An encoder's adapter is held between two rubber rings at the rear of a motor. This part closes the mount from behind and squeezes the rubber. Sizes are from the rear face of the collar it is screwed to.

- Collar: 122 mm outside, with a recess 106 mm across and 1.2 mm deep. Six M3 threads, 6 mm deep, on radius 56 mm.
- The front rubber ring stands on the recess floor, then comes the adapter's rim, 100 mm across and 3 mm thick, then the rear rubber ring.
- The rubber rings are 103 mm outside and 96 mm inside, 2 mm thick, to be squeezed to 1.6 mm each. That takes about 600 N. At its outside each has a skirt, 1.5 mm wide and 1.1 mm high, that reaches over the edge of the adapter's rim.
- Behind its rim the adapter is 92 mm across and must move freely.
- Nothing may stand out behind the ring; keys reach it from the rear.
- 3,000 a year.

The squeeze must not depend on how hard someone tightens the screws. So the ring seats metal on metal on the collar, and the depth of its pocket sets the rubber. Two rings at 1.6 mm and a 3 mm rim make 6.2 mm; less the 1.2 mm recess, the pocket's floor lies 5 mm behind the collar's face.

The pocket is 103 mm wide to hold the rubber. Behind it a 3 mm lip, with a 93.5 mm opening, carries the load and clears the adapter by 0.75 mm. A short pilot of 105.96 mm centres the ring in the recess and stops 0.2 mm short of its floor.

The ring is 120 mm across and 8 mm thick, turned from 6061 tube, so little metal is wasted. Six counterbores, 3.2 mm deep, sink the screw heads. An M3 × 10 then reaches 5.2 mm into the collar, and each screw carries only about 100 N.

The part in FreeCAD (millimetres):

```python
"""Clamp ring."""

import FreeCAD as App
import Part
from FreeCAD import Vector
import math

LEAD_IN = 0.5
PILOT_PLAY = 0.04
M3_CLEAR = 3.4
COLLAR_EDGE = 0.8
RING_PILOT_D = 106
RING_PILOT_L = 1.2
RING_D = 120
RING_T = 8
RING_BORE, RING_LIP_D = 103, 93.5
RING_SCREWS = 6
RING_SCREW_R = 56
RING_SINK_D = 6
RING_SINK = 3.2
DAMPER_GAP = 1.6
ADAPTER_RIM_T = 3


def polar(r, angle):
    return r * math.cos(math.radians(angle)), r * math.sin(math.radians(angle))


def ring_of(r, count, start=0):
    return [polar(r, start + 360 * k / count) for k in range(count)]


RING_SCREW_PLACES = ring_of(RING_SCREW_R, RING_SCREWS, 30)


def half_section(section):
    points = [Vector(d / 2, 0, z) for d, z in section]
    return Part.Face(Part.makePolygon(points + points[:1]))


def step_up(d, z, edge=LEAD_IN):
    """A shoulder's chamfered edge, where the diameter d begins at z and goes on toward the rear."""
    return [(d - 2 * edge, z), (d, z + edge)]


def step_down(d, z, edge=LEAD_IN):
    return [(d, z - edge), (d - 2 * edge, z)]


def make_turned(outside, inside):
    section = half_section([*outside, *reversed(inside)])
    return section.revolve(Vector(0, 0, 0), Vector(0, 0, 1), 360)


RING_FLOOR = 2 * DAMPER_GAP + ADAPTER_RIM_T - RING_PILOT_L
RING_OUTSIDE = [*step_up(RING_PILOT_D - PILOT_PLAY, 0.2 - RING_PILOT_L, 0.3), (RING_PILOT_D - PILOT_PLAY, 0), *step_up(RING_D, 0, COLLAR_EDGE), *step_down(RING_D, RING_T)]
RING_INSIDE = [(RING_BORE + 0.6, 0.2 - RING_PILOT_L), (RING_BORE, 0.5 - RING_PILOT_L), (RING_BORE, RING_FLOOR), (RING_LIP_D, RING_FLOOR), (RING_LIP_D, RING_T)]

ring = make_turned(RING_OUTSIDE, RING_INSIDE)
for x, y in RING_SCREW_PLACES:
    ring = ring.cut(Part.makeCylinder(M3_CLEAR / 2, RING_T + 2, Vector(x, y, -1)))
    ring = ring.cut(Part.makeCylinder(RING_SINK_D / 2, RING_SINK + 1, Vector(x, y, RING_T - RING_SINK)))

result = ring
Part.show(result)
```
